Sixty times a year we need the fixed axle on which a patient hoist's tape spool turns. It sits between two steel plates, each 5 mm thick with a 12 mm hole, whose inner faces are 57 mm apart. Two 6804 bearings (20 x 32 x 7) in the spool run on it, each with its outer side 1 mm from the nearest plate. Measured from the left plate's inner face, the tape pulls with 1,962 N at 23 mm and a gear pushes with 1.5 kN at 51 mm; take them as adding up. The axle must not stick out beyond the plates.

The right plate is nearest the gear and takes about 2.1 kN. The load acts only some 2.4 mm beyond the shoulder, so the 12 mm end sees 5 N m, about 30 MPa. C45 bar does that without hardening, since the bearings bring their own races.

It is turned in steps. The ends are 11.97 mm, a sliding fit in the plates. The 20 mm seats carry the bearings, and between them a 23 mm collar, 41 mm long, keeps the inner rings apart.

The shoulders of the seats stand 56.8 mm apart, so the axle has 0.2 mm of play between the plates and needs no nut or clip: the plates trap it. At 66 mm overall, each end stays 0.5 mm inside its plate's outer face. Only the bearing seats are ground. Chamfers on the seats and ends help the bearings and plates on.

The model, in CadQuery:

```python
"""Spool axle. It lies along z, left end down; z = 0 is 23 mm from the left plate's inner face, in the middle of the tape."""

import cadquery as cq

LEAD_IN = 0.5

BEARINGS = {"608": (8, 22, 7), "6002": (15, 32, 9), "6200": (10, 30, 9), "6203": (17, 40, 12), "6205": (25, 52, 15), "6804": (20, 32, 7)}  # ISO 15
CHEEK_T, CHEEK_Y0, CHEEK_Y1 = 5, -23, 34  # inner faces of the two side plates
GEAR_Y1 = CHEEK_Y1 - 1
SPOOL_Y0 = CHEEK_Y0 + 1
SPOOL_BEARING = BEARINGS["6804"]
SPOOL_BEARING_YS = (SPOOL_Y0, GEAR_Y1 - SPOOL_BEARING[2])
SPOOL_JOURNAL = 12


def rod(radius, y0, y1):
    """A cylinder about z, from y0 to y1 along the axle."""
    return cq.Workplane("XY", origin=(0, 0, y0)).circle(radius).extrude(y1 - y0)


journal = rod(SPOOL_JOURNAL / 2 - 0.015, CHEEK_Y0 - CHEEK_T + 0.5, CHEEK_Y1 + CHEEK_T - 0.5).faces("<Z or >Z").edges().chamfer(LEAD_IN)
seats = rod(10, CHEEK_Y0 + 0.1, CHEEK_Y1 - 0.1).faces("<Z or >Z").edges().chamfer(0.3)
collar = rod(11.5, SPOOL_BEARING_YS[0] + SPOOL_BEARING[2], SPOOL_BEARING_YS[1])

axle = journal.union(seats).union(collar)

result = axle
```
